A drag chain brings a lead to the upright axis of a gantry and needs something to end on. The bracket rides with the axis, 200 a year, in a dry room.

Take the column's back as x = 0, its centre line as y = 0, and the underside of the chain's end as z = 0. The chain's end stands at that height behind the column. Two M3 x 6 screws come down through its 2 mm floor at x -63.2 and -79.2, y 4. The column's back is flat and 40 mm wide, with M4 threads at y ±13.5, z -43.

Chain and lead weigh about 1 N here; allow 5 N for jerks. The plate that carries the column begins at z -72. Below the chain's end, keep the space open behind the column, as the chain loops through it. The bracket is in plain view.

With only 5 N to carry, an angle of 2 mm sheet is enough: DC01, laser cut, bent once and powder coated black.

The top reaches 84 mm back, which leaves 4.8 mm beyond the last chain screw. The leg goes 49 mm down, 6 mm past the column's threads and well above the plate below. Both are 40 mm wide, like the column. There is no rib or strut, so the chain's space stays open.

The chain's screws get M3 threads cut in the sheet itself. Two millimetres give four turns, plenty here, and save loose nuts under the shelf. The leg has plain 4.5 mm holes for the M4 screws.

The bend has a 2 mm inside radius, equal to the sheet, and the free corners are rounded by 2 mm. With 5 N at 80 mm the top sags 5 x 80³ / (3 x 210,000 x 26.7) = 0.15 mm, and the leg's bending above its screws adds about 0.25 mm, which a chain doesn't notice.

The model, in FreeCAD:

```python
"""Chain shelf. Its leg lies on the back of the lift at x = 0; its top face is z = 0."""

import math
import FreeCAD as App
import Part
from FreeCAD import Vector

CLEAR = {3: 3.4, 4: 4.5, 5: 5.5}
EXT_W = 40
SEAT_H = 14.5
BACK_SLOT_Y = 13.5
SIDE_SLOT_Z = 11.3
BLOCK_TOP = 14
CAR_H = 38
CAR_Z = SEAT_H + BLOCK_TOP
CAR_TOP = CAR_Z + CAR_H
JOIN_T = 8
BRACKET_BACK = 22.5
BEAM_X = -273.5
BEAM_BACK = BEAM_X - BRACKET_BACK
LIFT_BACK = BEAM_BACK + CAR_TOP + JOIN_T
CHAIN_END_HOLES = (17, 27)
CHAIN_END_Y = 8
SHEET_T, SHEET_R, SHEET_CORNER = 2, 2, 2
CROSS_CHAIN_X = BEAM_BACK + SIDE_SLOT_Z - CHAIN_END_Y
HEAD_CHAIN_PIN = -13
SHELF_L = 84
SHELF_DROP = 49
SHELF_SCREW = 43
SHELF_TAPS = [(CROSS_CHAIN_X - LIFT_BACK + side * CHAIN_END_Y, HEAD_CHAIN_PIN + CHAIN_END_HOLES[0]) for side in (-1, 1)]
SHELF_HOLES = [(side * BACK_SLOT_Y, -SHELF_SCREW) for side in (-1, 1)]

# Bent sheet profile; both bend arcs share one centre
y = -EXT_W / 2
bend = SHEET_R + SHEET_T
inner_mid = -bend + SHEET_R * math.sqrt(0.5)
outer_mid = -bend + bend * math.sqrt(0.5)
inner = Part.Arc(Vector(-bend, y, -SHEET_T), Vector(inner_mid, y, inner_mid), Vector(-SHEET_T, y, -bend))
outer = Part.Arc(Vector(0, y, -bend), Vector(outer_mid, y, outer_mid), Vector(-bend, y, 0))
top = Part.makePolygon([Vector(-bend, y, 0), Vector(-SHELF_L, y, 0), Vector(-SHELF_L, y, -SHEET_T), Vector(-bend, y, -SHEET_T)])
leg = Part.makePolygon([Vector(-SHEET_T, y, -bend), Vector(-SHEET_T, y, -SHELF_DROP), Vector(0, y, -SHELF_DROP), Vector(0, y, -bend)])
profile = Part.Wire(top.Edges + [inner.toShape()] + leg.Edges + [outer.toShape()])
shelf = Part.Face(profile).extrude(Vector(0, EXT_W, 0))

# Corners at the free ends of the shelf and the leg
corners = [
    e for e in shelf.Edges
    if abs(abs(e.CenterOfMass.y) - EXT_W / 2) < 0.01
    and (abs(e.CenterOfMass.x + SHELF_L) < 0.01 or abs(e.CenterOfMass.z + SHELF_DROP) < 0.01)
]
shelf = shelf.makeFillet(SHEET_CORNER, corners)

holes = [Part.makeCylinder(3 / 2, SHEET_T + 2, Vector(hx, hy, -SHEET_T - 1)) for hx, hy in SHELF_TAPS]
holes += [Part.makeCylinder(CLEAR[4] / 2, SHEET_T + 2, Vector(-SHEET_T - 1, hy, hz), Vector(1, 0, 0)) for hy, hz in SHELF_HOLES]

result = shelf.cut(holes)
Part.show(result)
```
